Inside a motor, a 5 V sensor board lies just under a board at mains voltage; this part is the insulating barrier between them, and it also shields the three sensors. Datum is the sensor board's upper face; radii and angles are from the motor's axis and the board's middle.

The board runs from radius 40.6 to 66 over 54°, with plugs standing out up to 2.2 mm at one end and fixing points at radius 62.2, 21° to either side. The sensors are at -10°, 0° and 10°, from radius 62.15 to 65.15, 4 mm wide, with their tops at 4.5 mm; their legs, 0.4 mm thick, bend down into the board at radius 61.5. Magnets turn past at 5.9 mm. Mains pins come down to 2 mm inside radius 59.5, the flanges of the winding's insulator reach out to radius 60.1 from 4.2 mm up, and the housing wall is at radius 66.5. Required: 800 a year, for warm, dry air.

A barrier to mains needs dense walls without pores, in a flame-retardant plastic, so it is moulded in PBT-GF30 V0 even at 800 a year. The part is small and the mould simple: it parts at the flat face on the board, and the hoods have 1° of draft.

The roof is 1 mm thick, which leaves 1 mm under the mains pins. It spans 72° and starts at radius 38.3, so it laps over the board's ends and covers the plugs as well.

The sensors must stand up close to the magnets, outside the mains board. Each gets a closed hood with a wall of 0.85 mm. The hood's top is at 5.4 mm, so the magnets pass with 0.5 mm. That is tight, but a larger gap would weaken the field at the sensors. Two 3.4 mm holes share the board's own screws.

The model, in CadQuery:

```python
"""Hall holder. The barrier between mains and 5 V: a roof over the Hall board and its plugs, and a hood over each sensor."""

from math import cos, radians, sin
import cadquery as cq

CLEARANCE = {2.5: 2.9, 3: 3.4, 5: 5.5}
GLUE = 0.05
DRAFT = 1
POLES = 24
PCB_T = 1.6
LEDGE_Z = 9
LEDGE_SCREW_R = 62.2
HALL_ANGLES = [k * 120 / (POLES / 2) for k in (-1, 0, 1)]  # 120 electrical degrees apart
HALL_Z = 13.6
HALL_BODY = (3, 4, 1.5)
HALL_SCREW_ANGLES = (-21, 21)
HOLDER_T, HOLDER_RS, HOLDER_ARC = 1, (38.3, 66.2), 72
HOLDER_Z = LEDGE_Z + PCB_T
HOOD_WALL, HOOD_R, HOOD_ROOM = 0.85, 63.2, (4.2, 4.4)     # the room's middle; radial, across
HOOD_H = HALL_Z + HALL_BODY[2] + GLUE - HOLDER_Z


def polar(r, angle):
    return r * cos(radians(angle)), r * sin(radians(angle))


def sector(inner, outer, arc):
    """A piece of a ring, arc degrees long."""
    return (
        cq.Workplane("XY")
        .moveTo(*polar(inner, -arc / 2))
        .lineTo(*polar(outer, -arc / 2))
        .threePointArc(polar(outer, 0), polar(outer, arc / 2))
        .lineTo(*polar(inner, arc / 2))
        .threePointArc(polar(inner, 0), polar(inner, -arc / 2))
        .close()
    )


def hoods(wall=0):
    """The room round each Hall sensor, or with a wall the hood that shuts it in."""
    return (
        cq.Workplane("XY")
        .polarArray(HOOD_R, HALL_ANGLES[0], HALL_ANGLES[-1] - HALL_ANGLES[0], len(HALL_ANGLES))
        .rect(*[size + 2 * wall for size in HOOD_ROOM])
        .extrude(HOOD_H + wall, taper=DRAFT)
    )


screw_holes = (
    cq.Workplane("XY")
    .pushPoints([polar(LEDGE_SCREW_R, a) for a in HALL_SCREW_ANGLES])
    .circle(CLEARANCE[3] / 2)
    .extrude(HOLDER_T)
)

holder = (
    sector(*HOLDER_RS, HOLDER_ARC)
    .extrude(HOLDER_T)
    .edges("|Z")
    .fillet(1)
    .union(hoods(HOOD_WALL))
    .cut(hoods())
    .cut(screw_holes)
)

result = holder
```
